Fitters read the gas, pressure limit and change date off a gas purifier's shell, so it needs a label that lasts outdoors.

- Surface: a black anodised cylinder, 44 mm in diameter, with 85 mm of straight length.
- Print area: at least 45 mm round the cylinder by 65 mm along it.
- All the print should be readable from one side.
- It is handled with greasy gloves at each cartridge change.
- Temperature: -40 to 74 °C, with rain and sun.
- Quantity: 2,000 a year.

Paper would soften in rain and soak up grease, so the label is polyester film, 0.15 mm thick, with its own adhesive. The film is thin enough to follow a 44 mm cylinder.

It measures 50.8 mm round the barrel and 76.2 mm along it. That leaves a border round the 45 × 65 mm print and about 9 mm of spare barrel length for placing it. Wrapped, it covers 132° of the cylinder, so both edges can be seen from the front.

A square corner is where a glove starts to peel a label, so all four corners have a 3 mm radius. A steel-rule die cuts the outline in one stroke.

CAD program (CadQuery, mm):

```python
"""Label. Self-adhesive film, wrapped round the barrel's axis from +x on."""

from math import degrees
import cadquery as cq

BARREL_D = 44
LABEL_H = 76.2
LABEL_T = 0.15
LABEL_R = 3
LABEL_W = 50.8
LABEL_WRAP = degrees(LABEL_W / (BARREL_D / 2 + LABEL_T / 2))

label = (
    cq.Workplane("XZ")
    .moveTo(BARREL_D / 2 + LABEL_T / 2, 0)
    .rect(LABEL_T, LABEL_H)
    .revolve(LABEL_WRAP, (0, 0, 0), (0, 1, 0))
)

# Rounded corners at both ends
blank = (
    cq.Workplane("YZ")
    .rect(LABEL_W, LABEL_H)
    .extrude(BARREL_D)
    .edges("|X")
    .fillet(LABEL_R)
)
corners = (
    cq.Workplane("YZ")
    .rect(2 * LABEL_R, 2 * LABEL_H)
    .extrude(BARREL_D)
    .cut(blank.translate((0, LABEL_W / 2, 0)))
    .cut(blank.translate((0, -LABEL_W / 2, 0)))
)
label = label.cut(corners).cut(corners.rotate((0, 0, 0), (0, 0, 1), LABEL_WRAP))

result = label
```
